At each end of a model helicopter's tail drive, this part carries the turn of an aluminium tube, 8 mm outside and 7 inside, into a nylon gear. The gear has a hexagon socket, 6.05 mm across flats at its floor and 6.35 at its mouth; measured from the gear's apex, the floor is at 9.5 mm and the mouth at 24, with a 1 mm chamfer. The tube ends at 26.5 mm and has a 2 mm cross hole 5 mm further in. The tube must be free to shift 1.5 mm either way along its axis without loading the gear. Torque reaches 0.7 N m at 9,000 rpm. 2,000 a year.

The end float sets the lengths. The hexagon starts at 11 mm, 1.5 from the socket's floor, and a thin collar stops at 25.5 mm, 1.5 from its mouth. In between, 11 mm of the flats overlap clear of both chamfers, but they don't bear evenly: the hexagon is parallel and the socket widens, so the corners touch first near the tip. Taking 4 mm of the length and half of each flat as loaded, 0.7 N m presses the nylon with 700 / (6 × 1.73 × 0.87 × 4) = 19 MPa, and about twice that at the tip. Dry nylon yields near 80 MPa; moist nylon yields near 40, but is softer and spreads the load further. The socket holds, though its flats will bed in there and the drive will gain a little play.

The other end is a 12 mm spigot, 6.96 mm across, which leaves a film for adhesive in the tube. A 2 mm pin through both backs up the bond. Alone it would press the tube's 0.5 mm walls with 700 / 7.5 / 1 mm² = 93 MPa, which aluminium stands.

A 4 mm bore lightens the plug and leaves 1 mm of wall at the flats, stressed to about 21 MPa in torsion. It is turned from 7075-T6, harder than 6061 and so slower to wear at the corners; the hexagon is milled in a collet.

CAD program (build123d, mm):

```python
"""Tube plug. Bonded and pinned in the tube; its hexagon floats in the gear's socket, so that the tube can shift without loading the gear. z runs from the gear's apex toward the tube."""

import math
from build123d import *

X = Vector(1, 0, 0)
BASE = (Align.CENTER, Align.CENTER, Align.MIN)
LEAD = 0.3
BOND = 0.02
PIN_D = 2
TUBE_D = 8
TUBE_WALL = 0.5
TUBE_PIN = 5
TUBE_FLOAT = 1.5
PLUG_HEX, PLUG_BORE, PLUG_COLLAR, PLUG_SPIGOT, SOCKET_FLOOR, SOCKET_MOUTH = 6, 4, 1, 12, 9.5, 24  # the socket's ends from its gear's apex
TUBE_END = SOCKET_MOUTH + TUBE_FLOAT + PLUG_COLLAR


def outline(points):
    """A polygon; a third number rounds that corner."""
    with BuildSketch() as sketch:
        Polygon(*[p[:2] for p in points], align=None)
        for x, y, *radius in points:
            if radius:
                fillet(sketch.vertices().sort_by_distance((x, y, 0))[0], radius[0])
    return sketch.sketch


def disc(d):
    with BuildSketch() as sketch:
        Circle(d / 2)
    return sketch.sketch


def prism(sketch, z0, z1, mode=Mode.ADD, taper=0):
    extrude(Pos(0, 0, z0) * sketch, amount=abs(z1 - z0), dir=(0, 0, math.copysign(1, z1 - z0)), taper=taper, mode=mode)


def spin(profile, at=Location(), mode=Mode.ADD):
    """Revolves (radius, height) points about the z of a place."""
    revolve(at * (Plane.XZ * outline(profile)), Axis(at), mode=mode)


def rod(at, way, d, length, mode=Mode.ADD):
    with Locations(Plane(origin=at, z_dir=way)):
        Cylinder(d / 2, length, align=BASE, mode=mode)


def drill(at, way, d, depth):
    rod(at, way, d, depth, Mode.SUBTRACT)


def hexagon(across):
    with BuildSketch() as sketch:
        RegularPolygon(across / 2, 6, major_radius=False)
    return sketch.sketch


PLUG_NECK = TUBE_END - PLUG_COLLAR


def tube_plug_profile():
    bore, r, collar, tip, end = PLUG_BORE / 2, TUBE_D / 2 - TUBE_WALL - BOND, TUBE_D / 2 - 0.1, SOCKET_FLOOR + TUBE_FLOAT, TUBE_END + PLUG_SPIGOT
    return [(bore, tip), (r - 1, tip), (r, tip + 1), (r, PLUG_NECK), (collar, PLUG_NECK), (collar, TUBE_END), (r, TUBE_END), (r, end - LEAD), (r - LEAD, end), (bore, end)]


with BuildPart() as part:
    spin(tube_plug_profile())
    prism(disc(TUBE_D) - hexagon(PLUG_HEX), 0, PLUG_NECK, Mode.SUBTRACT)
    drill((-TUBE_D, 0, TUBE_END + TUBE_PIN), X, PIN_D, 2 * TUBE_D)

result = part.part
```
